Each furnace tube has a shelf in the gas cabinet, 48 a year. It carries a torch (5.6 kg), a gas panel (about 12 kg) and, on three levels, a bubbler (4.7 kg).

x is from the cabinet's bulkhead, y from the frame's front. Its top lies 214 mm below the tube's axis. Posts bound it at y 50 and 650 near both ends. An end door's folded edge reaches x 975; behind it, along the posts, its lip seal reaches x 970.

- Torch: M4 screws at x 150, y 210 and 380.
- Bubbler: a welded kerb 200 mm square, centred on x 480, y 163. It must hold liquid.
- Gas panel: face at y 560. Cables and hoses pass its foot at x 395, on both sides.
- Gas risers, 12.7 mm: x 595, 650, 705, 760 and 810, y 610.
- Water hoses, 9.5 mm: x 75 and 135, y 625.

Exhaust air rises at the rear. Surfaces are wiped clean.

The shelf is a shallow tray of 2 mm stainless 304, laser-cut, folded and tapped. It can be wiped clean and welded straight to bulkhead and posts.

It is 600 mm deep and fills the space between the posts. At 970 mm long it stops 5 mm short of the end door's folded edge, and the door's seal takes up that room. All four edges are folded up, 15 mm high over all. They stiffen the sheet under some 22 kg; front and rear ones meet the posts.

At the rear three slots of 150 × 40 mm let the exhaust air rise. The one nearest the bulkhead also passes both water hoses. The slots reach back to y 635, so that the hoses clear the cut steel by 5.25 mm; slots that ended at y 630 would leave them only 0.25 mm, and they would chafe. The five risers have close holes of 13.1 mm. An opening of 50 × 56 mm reaches to both sides of the panel's foot for cables and hoses.

Two M4 threads hold the torch. No hole lies inside the bubbler's kerb. The tray's own corners are open, so spilt liquid must be held by that kerb.

The model, in build123d:

```python
"""Gas shelf."""

from functools import cache
from build123d import *

CUT = Mode.SUBTRACT
RIGHT, BACK, UP = Vector(1, 0, 0), Vector(0, 1, 0), Vector(0, 0, 1)


class Screws:
    """A row of like screws."""
    def __init__(self, piece, d, length, places):
        self.piece, self.d, self.length, self.places = piece, d, length, places


def about(middle, size):
    return (middle - size / 2, middle + size / 2)


def span(start, size):
    return tuple(sorted((start, start + size)))


def grid(us, vs):
    return [(u, v) for u in us for v in vs]


def spread(count, pitch, middle=0):
    return [middle + (k - (count - 1) / 2) * pitch for k in range(count)]


def screws(kind, d, length, spots, *faces):
    """Like screws whose heads bear at these spots of each face."""
    return Screws(f"{kind} M{d}x{length}", d, length, [face * Pos(*spot) for face in faces for spot in spots])


TUBE_Y = 295
POST = 50
TUBE_CORNER = 3
SHEET = 2
LONGEST_FOLD = 1500
FURNACE_L = 2135
FURNACE_D = 700
END_Y = (POST, FURNACE_D - POST)
NOZZLE_X = -2200
GAS_L = 1000
GAS_X = span(-FURNACE_L, -GAS_L)
BULKHEAD_X = GAS_X[1] - TUBE_CORNER - SHEET
TRAY_X, TRAY_LIP, TRAY_Z = (GAS_X[0] + 25, BULKHEAD_X), 15, -214  # shelf of each level
TRAY_MID = (sum(TRAY_X) / 2, FURNACE_D / 2)
STICKS = Pos(-2900, 265, 35)
STICK_X = {"nitrogen": 0, "hydrogen": 55, "oxygen": 110, "carrier": 165, "spare": -100, "purge": -50}
PIPED = [gas for gas in STICK_X if gas != "spare"]
SUPPLY_D = 12.7
SUPPLY_Y = 50
SUPPLY_FOOT = 420
INLETS = [Pos(STICKS.position.X + STICK_X[gas], TUBE_Y + STICKS.position.Y + SUPPLY_Y, SUPPLY_FOOT) for gas in PIPED]
GAS_PANEL_X = (-150, 380)
TORCH_FOOT = Pos(NOZZLE_X - 90, 0, TRAY_Z)
TORCH_SCREWS = screws("Button screw", 4, 8, grid([0], spread(2, 170)), Pos(0, 0, 3))
TRAY_WAY = (STICKS.position.X + GAS_PANEL_X[1] - 15, STICKS.position.Y)


def slab(w, h, z, spots=((0, 0),), mode=Mode.ADD, corner=0):
    """Rectangles about the spots, over the range z."""
    if corner:
        with BuildSketch(Plane.XY.offset(min(z))) as outline:
            with Locations(*spots):
                RectangleRounded(w, h, corner)
        extrude(outline.sketch, abs(z[1] - z[0]), dir=UP, mode=mode)
    else:
        with Locations(*[(u, v, sum(z) / 2) for u, v in spots]):
            Box(w, h, abs(z[1] - z[0]), mode=mode)


def disc(d, z, spots=((0, 0),), mode=Mode.ADD):
    """Circles about the spots, over the range z."""
    with Locations(*[(u, v, sum(z) / 2) for u, v in spots]):
        Cylinder(d / 2, abs(z[1] - z[0]), mode=mode)


def prism(outline, axis, reach, mode=Mode.ADD):
    """An outline in (y, z), (x, z) or (x, y), drawn along the axis "x", "y" or "z" over a range."""
    plane, way = {"x": (Plane.YZ, RIGHT), "y": (Plane.XZ, BACK), "z": (Plane.XY, UP)}[axis]
    extrude(Pos(way * min(reach)) * (plane * outline), abs(reach[1] - reach[0]), dir=way, mode=mode)


def folded(t, *points, radius=None):
    """The section of a folded sheet whose metal lies left of the line; the inside radius is t unless given."""
    radius, line = radius or t, [Vector(p) for p in points]
    lefts = [UP.cross(b - a).normalized() for a, b in zip(line, line[1:])]
    other = [p + (m + n) * (t / (1 + m.dot(n))) for p, m, n in zip(line, lefts[:1] + lefts, lefts + lefts[-1:])]
    outside = [m.cross(n).Z > 0 for m, n in zip(lefts, lefts[1:])]
    with BuildSketch() as section:
        with BuildLine():
            FilletPolyline(*line, radius=[radius + t * out for out in outside])
            FilletPolyline(*other, radius=[radius + t * (not out) for out in outside])
            Line(line[0], other[0])
            Line(line[-1], other[-1])
        make_face()
    return section.sketch


def channel(w, t, depth):
    return folded(t, (w / 2, -depth), (w / 2, 0), (-w / 2, 0), (-w / 2, -depth))


def side_flanges(w, t, depth, reach):
    # An edge longer than LONGEST_FOLD is notched and folded in two lengths
    start, end, middle = *reach, sum(reach) / 2
    for length in [reach] if end - start <= LONGEST_FOLD else [(start, middle - 3), (middle + 3, end)]:
        prism(channel(w, t, depth), "y", length)


def pan(w, h, t, depth):
    """A sheet with its face on z = 0 and four edges folded back, relieved at the corners."""
    prism(channel(h, t, depth), "x", about(0, w - 6 * t))
    side_flanges(w, t, depth, about(0, h - 6 * t))


def supply_spots(middle):
    return [(at.position.X - middle[0], at.position.Y - middle[1]) for at in INLETS]


@cache
def make_gas_shelf():
    """Drawn upside down about its middle: the underside lies on z = 0, x runs toward the bulkhead and y toward the front.
    Air is drawn up through the slots at the rear."""
    with BuildPart() as part:
        pan(TRAY_X[1] - TRAY_X[0], END_Y[1] - END_Y[0], SHEET, TRAY_LIP)
        disc(SUPPLY_D + 0.4, (-SHEET, 0), [(u, -v) for u, v in supply_spots(TRAY_MID)], CUT)
        slab(150, 40, (-SHEET, 0), grid(spread(3, 170, 190), [-265]), CUT, corner=10)  # the water hoses in the last one clear its rear edge by 5
        slab(50, 56, (-SHEET, 0), [(TRAY_WAY[0] - TRAY_MID[0], TRAY_MID[1] - TUBE_Y - TRAY_WAY[1] + 7)], CUT, corner=10)  # way for cables and hoses
        disc(TORCH_SCREWS.d, (-SHEET, 0), [(p.X - TRAY_MID[0], TRAY_MID[1] - TUBE_Y - p.Y) for p in ((TORCH_FOOT * at).position for at in TORCH_SCREWS.places)], CUT)
    return part.part


result = make_gas_shelf()
```
